- Carries a gripper under a robot-side lid and houses its valves. Datum: underside z = 0, centre, front -y.
- Below: M5 screws at (±33, ±19), reaching z 10; 8 mm sleeves, 2.5 deep, on the left pair. Air out: (22, 5) opening, (17.5, -7) closing.
- Lid: four M5 screws from below, 92 mm circle, at 45°.
- Two valves, 10 wide, 17 high, 58 long including 30 of solenoid. Underside ports 5 apart: supply, outlet, exhaust. M2.5 screws at ±(10.5, 2.6) from the outlet, heads 18.5 above the base.
- Front block, hollow to 52.5 radius: M4 at x ±24.5, z 12.1 and 23.5. Air spigot, 8 mm, at x 12.5, z 20, to y -43.5. Wire plugs, 13.9 x 4.5, pass at x -5.5, z 18.5, inside the block's collar, 19.4 x 11.4 outside, to y -42.5.
- Circuit board 40 x 21.6; M5 silencer.
- 7 bar, 35 N·m. Within radius 60, height 40.

The valves' outlets decide the plan. I put the closing valve's outlet directly over (17.5, -7), so that line drops straight down. The opening valve lies 12 mm behind it, and a drilling from the right takes its outlet to (22, 5).

The lines under the valves sit in a deck 12 mm thick, and the supply drops into it from the spigot's bore. Supply and opening line run at z 4.2, the exhaust at z 8.8, which leaves 1.0 mm where exhaust and opening line cross. Each is a straight drilling from the rim, closed by a set screw or ending in the silencer.

Height follows: 12 mm of deck, 18.5 mm to the valve screws' heads and 0.5 mm of air make 31 mm.

The hollow has a 45.5 mm radius inside a 48.5 mm rim. Lobes carry the lid's screws, whose heads sit in deep pockets reached from below. Two posts hold the board, and a 20 x 12 mm window passes the wire plugs. Flat spots start the M4 drillings on the curved front.

6061 plate is milled, drilled from above, below and three sides, and hard anodised.

CAD program (CadQuery, mm):

```python
"""Valve housing."""

from math import acos, cos, degrees, hypot, radians, sin, sqrt, tan
import cadquery as cq

UP, DOWN, FRONT, BACK, RIGHT, LEFT = (0, 0, 1), (0, 0, -1), (0, -1, 0), (0, 1, 0), (1, 0, 0), (-1, 0, 0)
SIDES = (1, -1)
PITCH = {2: 0.4, 2.5: 0.45, 3: 0.5, 4: 0.7, 5: 0.8, 6: 1.0}
TAP_DRILL = {2.5: 2.05, 3: 2.5, 4: 3.3, 5: 4.2, 6: 5.0}
DRILL_POINT = 140
LEAD, EDGE = 0.3, 0.3  # lead-in of holes, break of edges
AIR_D, FINE_AIR_D = 3, 2.5  # air passages
TOP_Z = 55
BOLT_X = 33
BOLT_Y = 19
BOLT_BORE = 9
BOLT_CLEAR = 5.5
PURGE_THREAD = 6.5
SLEEVE_D = 8
SLEEVE_SEAT = 2.5
BORE_LEAD = 0.4
ADAPTER_H = 16
MODULE_Z = TOP_Z + ADAPTER_H
MODULE_H, MODULE_R, LOBE_R, LOBE_BLEND = 31, 48.5, 52.5, 5.2
RIM_R, RIM_ANGLE, RIM_POCKET_D = 46, 45, 10
RIM_SEAT = 25
RIM_ARCH_Z, RIM_ARCH_D = 10.2, 6  # the pocket narrows and its arch is cut back, so that it has a land and no knife edge
RIM_XY = RIM_R * cos(radians(RIM_ANGLE))
TAPER_R, TAPER_H, TAPER_BLEND, FRONT_BEVEL = 48, 20, 2, 0.8
AIR_X, SIDE_Y, GALLERY_Z = 12.5, 5, 4.2
PLUG_THREAD = 7.5
GALLERY_THREAD = 8.5
ROOM_R, ROOM_CORNER, FRONT_PAD_X, PAD_Y, BOLT_PAD_Y = 45.5, 4.3, 21, 25, 13.5
FLOOR_Z, DECK_Z, POST_Z, TOWER_Z = 3, 12, 14.5, 29
DECK_X, DECK_Y, TOWER_X, TOWER_Y, REAR_BOSS_X = 3.5, 12, 6.5, -35, 14
POSTS, POST_D, POST_THREAD = [(-9, -30.8), (9, -16.4)], 6, 5.5
VALVE_YS = (SIDE_Y, -7)  # opening valve, closing valve
VALVE_PITCH = 5
VALVE_SCREW_X = 10.5
VALVE_SCREW_Y = 2.6
VALVE_THREAD = 4.7
VALVE_X, EXHAUST_X = AIR_X + VALVE_PITCH, AIR_X + 2 * VALVE_PITCH
EXHAUST_Z, SUPPLY_Z, DROP_Y = 8.8, 20, -39
OUTLET_A, OUTLET_B = (22, SIDE_Y), (VALVE_X, VALVE_YS[1])
INLET_Y, INLET_FACE_D, INLET_D, INLET_DEPTH = -49, 10, 8, 6
SILENCER_Y, SILENCER_SEAT_D, SILENCER_THREAD = 38, 13, 6.5  # sunk into the rim, with room for a socket
WINDOW_X, WINDOW_W, WINDOW_H, WINDOW_Z, WINDOW_R, WINDOW_DEPTH = -5.5, 20, 12, 18.5, 3.2, 12.5  # the widest wire plug passes it square on
FOOT_Y, FOOT_D, FOOT_THREAD = -44.5, 6, 7.2  # spot faces of the block's screws
BLOCK_Z = 88.8
BLOCK_SCREW_X = 24.5
BLOCK_SCREW_Z = 5.7


def corners(x, y, z):
    """The four points of a rectangular hole pattern."""
    return [(x, -y, z), (x, y, z), (-x, y, z), (-x, -y, z)]


def polar(r, angle):
    return r * cos(radians(angle)), r * sin(radians(angle))


def on_circle(r, first, z):
    """Four points evenly spaced on a circle."""
    return [(*polar(r, first + 90 * k), z) for k in range(4)]


def sleeve_spots(z):
    """The left pair of bolts, which this part uses: the joint fits one way only."""
    return corners(BOLT_X, BOLT_Y, z)[2:]


def block_spots(y, z):
    return [(x, y, z + dz) for x, dz, _ in corners(BLOCK_SCREW_X, BLOCK_SCREW_Z, 0)]


def valve_spots(x, z):
    return [(x, y, z) for y in VALVE_YS]


def valve_screw_spots(z):
    return [(VALVE_X + s * VALVE_SCREW_X, y + s * VALVE_SCREW_Y, z) for y in VALVE_YS for s in SIDES]


def post_spots(z):
    return [(x, y, z) for x, y in POSTS]


FRONT_PLUG = (AIR_X, -sqrt(LOBE_R**2 - AIR_X**2), GALLERY_Z)
SIDE_PLUG = (sqrt(MODULE_R**2 - SIDE_Y**2), SIDE_Y, GALLERY_Z)
DROP_PLUG, SILENCER_AT = (AIR_X, DROP_Y, TOWER_Z), (EXHAUST_X, SILENCER_Y, EXHAUST_Z)
LINE_A_DEPTH, SUPPLY_DEPTH, EXHAUST_DEPTH = SIDE_PLUG[0] - VALVE_X, VALVE_YS[0] - FRONT_PLUG[1] + 1, SILENCER_Y - VALVE_YS[1] + 1


def turned(*points):
    """Revolves a profile of (radius, height) points about z."""
    return cq.Workplane("XZ").polyline(points).close().revolve(360, (0, 0, 0), (0, 1, 0))


def bore(body, spots, way, d, depth, lead=0.0, point=False):
    """Cuts flat-bottomed holes from the body, with a 45 degree lead-in or countersink."""
    tip = d / 2 / tan(radians(DRILL_POINT / 2)) if point else 0
    mouth = [(d / 2 + lead, 0), (d / 2, lead)] if lead else [(d / 2, 0)]
    tool = turned((0, 0), *mouth, (d / 2, depth), (0, depth + tip)).val()
    across = way[1:] + way[:1]  # an axis square to the hole
    holes = [tool.moved(cq.Plane(spot, across, way).location) for spot in spots]
    return body.cut(cq.Workplane("XY").newObject(holes))


def drill(body, spots, way, d, depth):
    return bore(body, spots, way, d, depth, point=True)


def drilled_depth(d, thread):
    """A tap drill goes two pitches past the thread."""
    return thread + 2 * PITCH[d]


def tap(body, spots, way, d, thread):
    body = drill(body, spots, way, TAP_DRILL[d], drilled_depth(d, thread))
    return bore(body, spots, way, d, thread)


def band(x0, x1, y0, y1, z0=0, z1=MODULE_H):
    return (
        cq.Workplane("XY", origin=((x0 + x1) / 2, (y0 + y1) / 2, z0))
        .rect(abs(x1 - x0), abs(y1 - y0))
        .extrude(z1 - z0)
    )


def blend_ends(angle, side):
    """Where the blend beside a lobe touches the lobe and the round."""
    lobe = LOBE_R - RIM_R
    a, b, c = RIM_R, MODULE_R + LOBE_BLEND, lobe + LOBE_BLEND
    turn = angle + side * degrees(acos((a**2 + b**2 - c**2) / (2 * a * b)))
    (x, y), (bx, by) = polar(a, angle), polar(b, turn)
    return (x + (bx - x) * lobe / c, y + (by - y) * lobe / c), polar(MODULE_R, turn)


def module_outline():
    """A round with a lobe over each rim screw; the two front lobes run together under the connector block."""
    start = polar(LOBE_R, 180 + RIM_ANGLE)
    sketch = cq.Workplane("XY").moveTo(*start).threePointArc((0, -LOBE_R), polar(LOBE_R, -RIM_ANGLE))
    for angle in (-RIM_ANGLE, RIM_ANGLE, RIM_ANGLE + 90):
        for end in (*blend_ends(angle, 1), *reversed(blend_ends(angle + 90, -1))):
            sketch = sketch.tangentArcPoint(end, relative=False)
    return sketch.tangentArcPoint(start, relative=False).close()


def room(z0, z1, ribs=()):
    """The valve housing's hollow, less the pads of its screws and any ribs."""
    hollow = cq.Workplane("XY", origin=(0, 0, z0)).circle(ROOM_R).extrude(z1 - z0)
    for s in SIDES:
        hollow = hollow.cut(band(s * FRONT_PAD_X, s * LOBE_R, -PAD_Y, -LOBE_R))
        hollow = hollow.cut(band(s * PAD_Y, s * LOBE_R, PAD_Y, LOBE_R))
    for rib in ribs:
        hollow = hollow.cut(rib)
    return hollow.edges("|Z").filter(lambda e: abs(e.Center().y) > 0.01).fillet(ROOM_CORNER)


def towers():
    """What stands above the deck: the air inlet's boss and the silencer's."""
    return [band(TOWER_X, LOBE_R, -LOBE_R, TOWER_Y), band(REAR_BOSS_X, LOBE_R, PAD_Y, LOBE_R)]


def upper_room():
    return room(DECK_Z, TOWER_Z, ribs=towers())


def lower_room():
    deck = [band(DECK_X, LOBE_R, -LOBE_R, DECK_Y), band(REAR_BOSS_X, LOBE_R, 0, LOBE_R)]
    return room(FLOOR_Z, DECK_Z, ribs=[*deck, *[band(-FRONT_PAD_X, -LOBE_R, s * BOLT_PAD_Y, s * LOBE_R) for s in SIDES]])


def taper_radius(z):
    return TAPER_R + (LOBE_R - TAPER_R) * z / TAPER_H


def rim_taper():
    """What the cone takes off the lower rim; the front, which carries the block, stays full."""
    low, high, far = -TAPER_H / 4, 1.75 * TAPER_H, LOBE_R + 10
    return (
        turned((taper_radius(low), low), (far, low), (far, high), (taper_radius(high), high))
        .cut(band(-RIM_XY, RIM_XY, -2 * far, 0, low, high))
        .edges("%HYPERBOLA")
        .fillet(TAPER_BLEND)
    )


def on_room_edge(e):
    """Tells the hollow's rim from the outer edge and the round screw holes."""
    start = e.startPoint()
    return hypot(start.x, start.y) < ROOM_R + 0.01 and not e.IsClosed()


module = module_outline().extrude(MODULE_H).faces(">Z").edges().chamfer(EDGE)
module = module.cut(turned((LOBE_R - FRONT_BEVEL, 0), (LOBE_R + 1, 0), (LOBE_R + 1, FRONT_BEVEL + 1)))
module = module.cut(rim_taper())
module = bore(module, on_circle(RIM_R, RIM_ANGLE, 0), UP, RIM_POCKET_D, RIM_ARCH_Z)
module = bore(module, on_circle(RIM_R, RIM_ANGLE, 0), UP, BOLT_BORE, RIM_SEAT)
module = bore(module, on_circle(RIM_R, RIM_ANGLE, 0), UP, BOLT_CLEAR, MODULE_H)
for spot in on_circle(RIM_R, RIM_ANGLE, 0):
    module = module.cut(
        cq.Workplane(cq.Plane(spot, UP, spot))
        .center((RIM_ARCH_Z - 1) / 2, 0)
        .slot2D(RIM_ARCH_Z + 1 + RIM_ARCH_D, RIM_ARCH_D)
        .extrude(RIM_POCKET_D)
    )

# Hollow, in three levels, with the board's two posts
module = module.cut(room(TOWER_Z, MODULE_H))
module = module.faces(">Z").edges().filter(on_room_edge).chamfer(LEAD)
module = module.cut(upper_room())
module = module.cut(lower_room())
module = module.union(
    cq.Workplane("XY", origin=(0, 0, FLOOR_Z)).pushPoints(POSTS).circle(POST_D / 2).extrude(POST_Z - FLOOR_Z)
)
module = tap(module, post_spots(POST_Z), DOWN, 2.5, POST_THREAD)

# The gripper's bolts and sleeves, and the valves' screws
module = bore(module, corners(BOLT_X, BOLT_Y, 0), UP, 5, DECK_Z)
module = bore(module, sleeve_spots(0), UP, SLEEVE_D, SLEEVE_SEAT, LEAD)
module = tap(module, valve_screw_spots(DECK_Z), DOWN, 2.5, VALVE_THREAD)

# Supply: from the air spigot's seat down a plugged drilling, and along the front one to both valves' port 1
module = bore(module, [(AIR_X, INLET_Y, SUPPLY_Z)], FRONT, INLET_FACE_D, INLET_FACE_D)
module = bore(module, [(AIR_X, INLET_Y, SUPPLY_Z)], BACK, INLET_D, INLET_DEPTH, BORE_LEAD)
module = drill(module, [(AIR_X, INLET_Y, SUPPLY_Z)], BACK, AIR_D, DROP_Y - INLET_Y)
module = drill(module, [DROP_PLUG], DOWN, TAP_DRILL[5], TOWER_Z - GALLERY_Z)
module = bore(module, [DROP_PLUG], DOWN, 5, PURGE_THREAD)
module = drill(module, [FRONT_PLUG], BACK, TAP_DRILL[6], SUPPLY_DEPTH)
module = bore(module, [cq.Vector(FRONT_PLUG) + cq.Vector(FRONT)], BACK, 6, GALLERY_THREAD + 1)
module = drill(module, valve_spots(AIR_X, DECK_Z), DOWN, FINE_AIR_D, DECK_Z - GALLERY_Z)

# Working lines from port 2: A through the plugged drilling from the right, B straight down
module = drill(module, valve_spots(VALVE_X, DECK_Z), DOWN, FINE_AIR_D, DECK_Z - GALLERY_Z)
module = tap(module, [cq.Vector(SIDE_PLUG) + cq.Vector(RIGHT)], LEFT, 5, PLUG_THREAD + 1)
module = drill(module, [SIDE_PLUG], LEFT, AIR_D, LINE_A_DEPTH)
module = drill(module, [(*OUTLET_A, 0), (*OUTLET_B, 0)], UP, AIR_D, GALLERY_Z)

# Exhaust from both valves' port 3 to the silencer
module = drill(module, valve_spots(EXHAUST_X, DECK_Z), DOWN, FINE_AIR_D, DECK_Z - EXHAUST_Z)
module = bore(module, [SILENCER_AT], BACK, SILENCER_SEAT_D, SILENCER_SEAT_D)
module = drill(module, [SILENCER_AT], FRONT, TAP_DRILL[5], EXHAUST_DEPTH)
module = bore(module, [SILENCER_AT], FRONT, 5, SILENCER_THREAD)

# The block's screws and the wire window
module = bore(module, block_spots(FOOT_Y, BLOCK_Z - MODULE_Z), FRONT, FOOT_D, FOOT_D)
module = tap(module, block_spots(FOOT_Y, BLOCK_Z - MODULE_Z), BACK, 4, FOOT_THREAD)
module = module.cut(
    cq.Workplane("XZ", origin=(WINDOW_X, -LOBE_R, WINDOW_Z))
    .rect(WINDOW_W, WINDOW_H)
    .extrude(-WINDOW_DEPTH)
    .edges("|Y")
    .fillet(WINDOW_R)
)

result = module
```
